- Carries a load cell and a small suction pad at the point where a drone leans on a wall, and shields the cell.
- Datum: a pivot axis; distances run from it toward the wall.
- Behind: a node with a 24.3 mm socket, 22 to 44 mm from the datum. Its end face is 38 mm across. A 3 mm bolt crosses the socket at 33 mm.
- Load cell: 22 mm across, 18 mm long, with an M5 thread in its back, which sits at 58 mm. Its lead leaves square to the cross bolt.
- Pad plate: 62 mm across, on the cell's front at 76 mm. It must touch nothing but the cell. A 4 mm hose joins its back 19 mm off centre, 60° round from the lead.
- Push from the wall: 600 N.
- Yearly need: 10.

The cell reads true only if the whole push passes through it. The pad's recess is therefore 65 mm wide, 1.5 mm clear all round, and the rim stops at 77 mm, just past the plate's back. The rim is 82 mm outside, so it takes knocks before the cell does.

The push goes from the cell's back into the floor and on to a 38 mm shoulder that bears on the node: about 1 MPa. The 24 mm neck only centres the piece, and ends 1 mm short of the socket's floor. One M3 bolt keeps it in.

The cell is held from behind by an M5 screw, through an 11 mm bore in the neck that leaves 6 mm under the head. A 5 mm hole passes the lead and a 9 mm hole the hose.

Sintered PA12 makes the cup, neck and off-centre holes together.

CAD program (build123d, mm):

```python
"""Head bell. Along z from the axle."""

from collections import namedtuple
from build123d import *

CLEAR = {2: 2.4, 3: 3.4, 4: 4.5, 5: 5.5}
NECK_D = 24
BELL_D, BELL_BACK, BELL_FRONT, BELL_FLOOR, BELL_BOLT = 82, 44, 77, 58, 33
Pad = namedtuple("Pad", "od bore h ring ring_h pcd screws size grip plate grid port")
HEAD = Pad(48, 24, 21, 62, 7, 55.6, 6, 2, 5, 4, 7, 19)
HEAD_TURN = 240
HEAD_HOSE_R = 26
CUT, HERE = Mode.SUBTRACT, Location()
BASE = (Align.CENTER, Align.CENTER, Align.MIN)


def at(origin, z=(0, 0, 1), x=None):
    """A place whose z axis points along z."""
    return Plane(origin, x or ((1, 0, 0) if abs(z[0]) < 0.99 else (0, 1, 0)), z).location


def along_x(x=0, y=0, z=0, way=1):
    return at((x, y, z), (way, 0, 0))


def outline(points):
    """A flat face through corners (x, y) or (x, y, corner radius)."""
    face = Face(Wire.make_polygon([(p[0], p[1], 0) for p in points]))
    for x, y, radius in (p for p in points if len(p) == 3):
        face = face.fillet_2d(radius, [face.vertices().sort_by_distance((x, y, 0))[0]])
    return face


def turned(points, place=HERE, mode=Mode.ADD):
    """Revolves corners (radius, z) about the place's z axis."""
    revolve(place * Rot(90, 0, 0) * outline(points), Axis(place.position, Plane(place).z_dir), mode=mode)


def rod(d, z0, z1, place=HERE, mode=Mode.ADD):
    with Locations(place * Pos(0, 0, z0)):
        Cylinder(d / 2, z1 - z0, align=BASE, mode=mode)


def holes(d, spots, z0, z1, place=HERE):
    with Locations(*[place * Pos(x, y, z0) for x, y in spots]):
        Cylinder(d / 2, z1 - z0, align=BASE, mode=CUT)


r = BELL_D / 2
with BuildPart() as bell:
    turned([(0, 23), (NECK_D / 2 - 0.8, 23), (NECK_D / 2, 23.8), (NECK_D / 2, BELL_BACK), (19, BELL_BACK), (24, BELL_BACK + 5, 6), (r, BELL_BACK + 12, 7), (r, BELL_FRONT, 3),
            (HEAD.ring / 2 + 1.5, BELL_FRONT), (HEAD.ring / 2 + 1.5, BELL_FLOOR, 2), (0, BELL_FLOOR)])
    rod(CLEAR[5], 23, BELL_FLOOR, mode=CUT)
    rod(11, 23, BELL_FLOOR - 6, mode=CUT)
    rod(CLEAR[3], -NECK_D, NECK_D, along_x(z=BELL_BOLT), CUT)
    holes(5, [(0, 27)], BELL_BACK, BELL_FLOOR)  # for the load cell's lead
    holes(9, [(0, -HEAD_HOSE_R)], BELL_BACK, BELL_FLOOR, Rot(0, 0, HEAD_TURN))  # for the pad's hose

result = bell.part
```
